Electronics ride on top of the tail boom of an unmanned helicopter. This part is the platform, and the same one must serve two places. Datum: the middle of the platform's underside.

- Supports: two clamp blocks on the boom, 44 mm ahead and 44 mm behind, each 8 mm long and 40 mm wide, with flat tops. M3 bolts pass through them 15 mm to each side. Their heads, 5.5 mm across, lie on top.
- Load in one place: an autopilot of 170 g, 78 x 46 mm, on a foam pad. Two cable ties, 31 mm ahead and behind, go round autopilot and platform.
- Load in the other: an aerial of 42 x 38 mm and a receiver of 32 x 40 mm, end to end, taped down, 60 g together.
- Allow ten times the weight for hard landings.
- Twenty a year are needed.

Both loads fit a plain rectangle, so one flat plate serves both places: 104 x 48 mm, cut by laser from 2 mm 6061-T6 and not bent.

The width is 2 mm more than the autopilot's, so the ties run almost straight down past its sides and pull it onto the pad. The length follows from the bolts. Their holes, 3.4 mm, lie at ±44 and ±15 mm, and the plate runs 8 mm beyond them. The autopilot ends at 39 mm and the bolt heads begin at 41.25 mm, so the screws can be reached with it in place.

In a hard landing 17 N act in the middle of the 88 mm span. That gives 374 N mm on a section of 32 mm³, or 12 MPa. Strength would allow thinner sheet; 2 mm keeps the platform stiff under the autopilot's sensors.

The corners are rounded to 4 mm. The tumbler takes the burr off the edges where the ties bend round them.

CAD program (build123d, mm):

```python
"""Boom tray."""

from build123d import *

CLEAR = {2: 2.2, 3: 3.4, 4: 4.5, 5: 5.5, 6: 6.6}
CLAMP_BOLT = 15
BOOM_TRAY_CLAMP = 44
PLATE_T = 2
DOWN = (Align.CENTER, Align.CENTER, Align.MAX)


def outline(points):
    """A polygon; a third number rounds that corner."""
    with BuildSketch() as sketch:
        Polygon(*[p[:2] for p in points], align=None)
        for x, y, r in (p for p in points if len(p) == 3):
            fillet(sketch.vertices().sort_by_distance((x, y, 0))[0], r)
    return sketch.sketch


def oblong(x0, x1, y0, y1, r=0):
    return outline([(x, y, r) if r else (x, y) for x, y in ((x0, y0), (x1, y0), (x1, y1), (x0, y1))])


def bore(d, depth, *places):
    with Locations(*places):
        Cylinder(d / 2, depth, align=DOWN, mode=Mode.SUBTRACT)


with BuildPart() as part:
    extrude(oblong(-52, 52, -24, 24, 4), PLATE_T)
    bore(CLEAR[3], PLATE_T, *[(a * BOOM_TRAY_CLAMP, b * CLAMP_BOLT, PLATE_T) for a in (-1, 1) for b in (-1, 1)])

result = part.part
```
